- Leads the cable harness of a welding robot up through its turning base joint, and is the inner wall of that joint's grease space.
- Datum: the underside of the base's deck, heights upward. The deck is 23 mm thick with a Ø70 H7 bore; four M5 threads, 10 deep, stand on Ø88 in its underside.
- A fixed O-ring, 70 × 3, grips the tube at 32 mm.
- A lip seal for a Ø70 shaft runs on it at 175.5 mm and swings ±165° at up to 148 °/s.
- A plastic guide of Ø61 turns inside the tube from 149 mm upward; its shoulder stands at 180 mm.
- Surrounding bores are Ø71 or more. Below the deck there is room to Ø120.
- Fitted from below. Grease outside, cables inside.
- 300 a year.

The tube has to seal on its outside and clear a turning guide on its inside, so both diameters are nearly given. The outside is 69.96 mm, which slides into the deck's bore and suits both seals. The bore is 62 mm and leaves the guide 0.5 mm all round. That makes a wall of 4 mm.

I turn it from thick-walled mild steel tube, which wastes little in the bore. The seal's lip moves at only 2.58 rad/s × 35 mm = 90 mm/s, so I don't harden the track. Blackening protects the steel.

A Ø102 flange, 6 mm thick, bears against the deck's underside and takes four M5 screws through 5.5 mm holes. The tube ends 179 mm above that face: past the lip, and 1 mm short of the guide's shoulder. The 0.8 mm chamfer at the top leads it through the O-ring when it is pushed up, but is too small for the lip, which the tube meets from its open side. It narrows the end only to 68.4 mm, where a lip seal of this size wants about 66 mm; the lip may fold back and let grease onto the cables. A 30° chamfer down to 66 mm would be 3.4 mm long, and the lip runs only 3.5 mm below the end. So the tube must be pushed up with a plastic cone plugged into its top, which fills the chamfer and tapers from 69.9 mm to 66 mm or less. The cone comes out from above before the guide goes in.

The part in build123d (millimetres):

```python
"""J1 cable tube, upright, with z = 0 at the robot's foot: the deck's underside, from which the brief measures, is at z = 236 (DECK_Z)."""

import math
from dataclasses import dataclass, replace
from build123d import *

X, Y, Z, O = Vector(1, 0, 0), Vector(0, 1, 0), Vector(0, 0, 1), Vector(0, 0, 0)
PITCH = {3: 0.5, 4: 0.7, 5: 0.8, 6: 1, 8: 1.25, 10: 1.5, 12: 1.75, 16: 2}
TAP_DRILL = {3: 2.5, 4: 3.3, 5: 4.2, 6: 5, 8: 6.8, 10: 8.5, 12: 10.2, 16: 14}
CLEAR = {3: 3.4, 4: 4.5, 5: 5.5, 6: 6.6, 8: 9, 10: 11, 12: 13.5, 16: 17.5}
DRILL_POINT = 140
CUT = Mode.SUBTRACT


def across(axis):
    """The two directions in which places round an axis are measured."""
    return (Y, Z) if axis.X else (X, Z) if axis.Y else (X, Y)


def square_to(axis, at=O):
    return Plane(at, x_dir=across(axis)[0], z_dir=axis)


def polar(radius, angle):
    return radius * math.cos(math.radians(angle)), radius * math.sin(math.radians(angle))


def spots(centre, axis, places):
    u, v = across(axis)
    return [centre + u * a + v * b for a, b in places]


def ring(centre, axis, circle, count, first=0, skip=()):
    return spots(centre, axis, [polar(circle / 2, first + 360 * k / count) for k in range(count) if k not in skip])


def turned(axis, profile, at=O, mode=Mode.ADD):
    """Revolves a closed profile of (diameter, place along the axis)."""
    with BuildSketch(Plane(at, x_dir=across(axis)[0], z_dir=across(axis)[0].cross(axis))) as half:
        with BuildLine():
            Polyline([(d / 2, h) for d, h in profile], close=True)
        make_face()
    revolve(half.sketch, Axis(at, axis), mode=mode)


@dataclass(frozen=True)
class Holes:
    """A pattern of holes: their mouths, the way the tool goes, and "drill", "tap" or "ream"."""

    at: list
    way: Vector
    d: float
    depth: float
    kind: str = "drill"
    through: bool = True
    sink: tuple = None  # a counterbore: diameter, depth

    @property
    def drilled(self):
        """Depth of the drill's full diameter."""
        return self.depth + (0 if self.through else {"tap": 2 * PITCH.get(self.d, 0), "ream": 0.5, "drill": 0}[self.kind])

    @property
    def core(self):
        return {"tap": TAP_DRILL.get(self.d), "ream": self.d - 0.2, "drill": self.d}[self.kind]

    @property
    def profile(self):
        mouth = [(0, 0), (self.sink[0], 0), self.sink, (self.d, self.sink[1])] if self.sink else [(0, 0), (self.d, 0)]
        if self.through:
            return [*mouth, (self.d, self.depth), (0, self.depth)]
        point = self.core / 2 / math.tan(math.radians(DRILL_POINT / 2))
        return [*mouth, (self.d, self.depth), *([(self.core, self.depth), (self.core, self.drilled)] if self.kind != "drill" else []), (0, self.drilled + point)]

    def moved(self, by):
        return replace(self, at=[p + by for p in self.at])

    def only(self, *numbers):
        return replace(self, at=[self.at[k] for k in numbers])

    def but(self, *numbers):
        return replace(self, at=[p for k, p in enumerate(self.at) if k not in numbers])

    def clearance(self, grip, sink=None):
        """The holes for the screws of this tapped pattern in the piece that they clamp."""
        return Holes([p - self.way * grip for p in self.at], self.way, CLEAR[self.d], grip, sink=sink)

    def threads(self):
        return [{"male": False, "d": self.d, "pitch": PITCH[self.d], "from": p, "to": p + self.way * self.depth} for p in self.at]


def tapped(at, way, d, depth, through=False):
    return Holes(at, way, d, depth, "tap", through)


def drill(*patterns):
    tools = []
    for holes in patterns:
        with BuildPart() as tool:
            turned(Z, holes.profile)
        tools += [square_to(holes.way, p) * tool.part for p in holes.at]
    if tools:
        add(tools, mode=CUT)


@dataclass(frozen=True)
class Turned:
    """A turned piece: where it starts on its axis, then its outside and its bore as steps of (diameter, end)."""

    axis: Vector
    start: float
    outside: tuple
    inside: tuple = ()
    edge: float = 0.5  # every outer corner is chamfered

    @property
    def end(self):
        return self.outside[-1][1]

    def contour(self, hand):
        """The outside (1) or the bore (-1) as points of (diameter, place)."""
        steps, points, begin = self.outside if hand > 0 else self.inside, [], self.start
        for k, (d, end) in enumerate(steps):
            less = d - 2 * hand * self.edge
            rises, falls = (not 0 <= n < len(steps) or hand * (d - steps[n][0]) > 2 * self.edge for n in (k - 1, k + 1))
            points += [(less, begin), (d, begin + self.edge)] if rises else [(d, begin)]
            points += [(d, end - self.edge), (less, end)] if falls else [(d, end)]
            begin = end
        return points or [(0, self.start), (0, self.end)]


def turn(shape, at=O, mode=Mode.ADD):
    turned(shape.axis, shape.contour(1) + shape.contour(-1)[::-1], at, mode)


DECK_Z = 236
TUBE_TAPS = tapped(ring(Z * DECK_Z, Z, 88, 4, 45), Z, 5, 10)
DRUM_TOP = 418
CABLE_TUBE = Turned(Z, DECK_Z - 6, ((102, DECK_Z), (69.96, DRUM_TOP - 3)), ((62, DRUM_TOP - 3),), 0.8)
TUBE_HOLES = TUBE_TAPS.clearance(6)

with BuildPart() as tube:
    turn(CABLE_TUBE)
    drill(TUBE_HOLES)

result = tube.part
```
